Background: an operating table's telescopic pillar stands on the cast base of a CT scanner, and this part joins the two. Sixty are needed a year.

Measured from the column's axis and the base's seat (z 0, y toward the patient's trunk):

- Base: a round seat of Ø452 with M10 threads on radius 200 at 0, 65, 115, 180, 245, 270 and 295°.
- Pillar: a foot 180 square with M10 holes at ±75, ±75, and a Ø44 recess in its middle for plugs.
- A sheet-metal sleeve round the pillar, in two halves, 336 × 266 outside and 1.5 thick, is fixed at x ±110, z 27.5 on both long sides.
- Two leads, 7 and 4 mm thick, arrive along the floor at 75° from x and must reach the recess.
- Load: 2.2 kN m tipping toward +y, or 1.5 kN m toward −y.
- The floor gets wet with cleaning fluid.

The pad turns a square bolt pattern into a wide round one. It is routed from 6061-T6 plate and anodised; a disc with one step needs no casting.

The disc is Ø450 and 21 mm thick. A step of 333 × 263 mm fits inside the sleeve and brings the middle to 34 mm, which gives the pillar's M10 screws threads 22 mm deep. Tipping about the foot's edge, 165 mm from the far screws, 2.2 kN m pulls 2,200 / 0.165 / 2 = 6.7 kN on each. At the base, three screws on the −y side share the pull over about 0.4 m, under 2 kN each. Their heads sit in counterbores 11 mm deep.

A channel 24 mm wide leads the cables in at 75°, between the screws at 65 and 115°. It leaves 6 mm of floor beneath. M4 threads in the step's sides hold the sleeve.

The part in FreeCAD (millimetres):

```python
"""Column pad. Here z 0 is the ground under the scanner; the base's seat is at z 24."""

import math
import FreeCAD as App
import Part
from FreeCAD import Vector

THREAD = {3: (0.5, 2.5, 3.4), 4: (0.7, 3.3, 4.5), 5: (0.8, 4.2, 5.5), 6: (1, 5, 6.6), 8: (1.25, 6.8, 9), 10: (1.5, 8.5, 11), 12: (1.75, 10.2, 13.5), 16: (2, 14, 17.5)}
CAP_HEAD = {3: (5.5, 3, 2.5), 4: (7, 4, 3), 5: (8.5, 5, 4), 6: (10, 6, 5), 8: (13, 8, 6), 10: (16, 10, 8)}  # ISO 4762
FLOOR_Z = 26
SKIM = 2  # machined seats stand this far below the cast floor
PAD_D, PAD_Z, PAD_BOSS_Z, PAD_SCREW_R = 450, 45, 58, 200
SLEEVE_T, SLEEVE_R = 1.5, 20
LOWER_SLEEVE = (336, 266, PAD_Z, 500)
SLEEVE_SCREW_X = 110
CHANNEL = (24, 30)
CHANNEL_ANGLE = 75
UP = Vector(0, 0, 1)
BACK = Vector(0, 1, 0)
HERE = App.Placement()


def sin(a):
    return math.sin(math.radians(a))


def cos(a):
    return math.cos(math.radians(a))


def both(v):
    return (-v, v)


def span(size, middle=0):
    return (middle - size / 2, middle + size / 2)


def spot(x, y, z, way=UP):
    return App.Placement(Vector(x, y, z), App.Rotation(UP, way))


def grid(xs, ys, z):
    return [spot(x, y, z) for x in xs for y in ys]


def polar(r, angles, z):
    return [spot(r * cos(a), r * sin(a), z) for a in angles]


def on(frames, places):
    return [f * p for f in frames for p in places]


def raised(places, by):
    return on(places, [spot(0, 0, by)])


def box(xs, ys, zs, r):
    """A block between limits, its upright corners rounded by r."""
    block = Part.makeBox(xs[1] - xs[0], ys[1] - ys[0], zs[1] - zs[0], Vector(xs[0], ys[0], zs[0]))
    upright = [e for e in block.Edges if e.BoundBox.XLength < 0.01 and e.BoundBox.YLength < 0.01]
    return block.makeFillet(r, upright)


def hole(body, d, depth, places):
    drill = Part.makeCylinder(d / 2, depth, Vector(0, 0, -depth))
    return body.cut([drill.transformed(p.toMatrix()) for p in places])


def tapped(body, m, depth, places):
    body = hole(body, m, depth, places)
    return hole(body, THREAD[m][1], depth + 3 * THREAD[m][0], places)


def cleared(body, m, depth, places, sunk):
    body = hole(body, THREAD[m][2], depth, places)
    return hole(body, CAP_HEAD[m][0] + 2, sunk, places)


SIDES = [HERE, App.Placement(Vector(0, 0, 0), App.Rotation(UP, 180))]
SEAT_LOW = FLOOR_Z - SKIM
PAD_HOLES = polar(PAD_SCREW_R, (0, 65, 115, 180, 245, 270, 295), SEAT_LOW)
PILLAR_FOOT = grid(both(75), both(75), PAD_BOSS_Z)


def sleeve_holes(depth, z, xs=both(SLEEVE_SCREW_X)):
    """The screws of a pair of sheet halves, on their outer faces."""
    return on(SIDES, [spot(x, depth / 2, z, BACK) for x in xs])


LOWER_HOLES = sleeve_holes(LOWER_SLEEVE[1], (PAD_Z + PAD_BOSS_Z) / 2)


def sleeve_plan(size, inset=0):
    return span(size[0] - 2 * inset), span(size[1] - 2 * inset)


pad = Part.makeCylinder(PAD_D / 2, PAD_Z - SEAT_LOW, Vector(0, 0, SEAT_LOW))
pad = pad.fuse(box(*sleeve_plan(LOWER_SLEEVE, SLEEVE_T), (PAD_Z, PAD_BOSS_Z), SLEEVE_R)).removeSplitter()
pad = cleared(pad, 10, PAD_Z - SEAT_LOW, raised(PAD_HOLES, PAD_Z - SEAT_LOW), sunk=11)
pad = tapped(pad, 10, 22, PILLAR_FOOT)
pad = tapped(pad, 4, 9, raised(LOWER_HOLES, -SLEEVE_T))

channel = box((-CHANNEL[0] / 2, PAD_D), span(CHANNEL[0]), (CHANNEL[1], PAD_BOSS_Z), 11)
channel.rotate(Vector(0, 0, 0), UP, CHANNEL_ANGLE)
pad = pad.cut(channel).removeSplitter()

result = pad
Part.show(result)
```
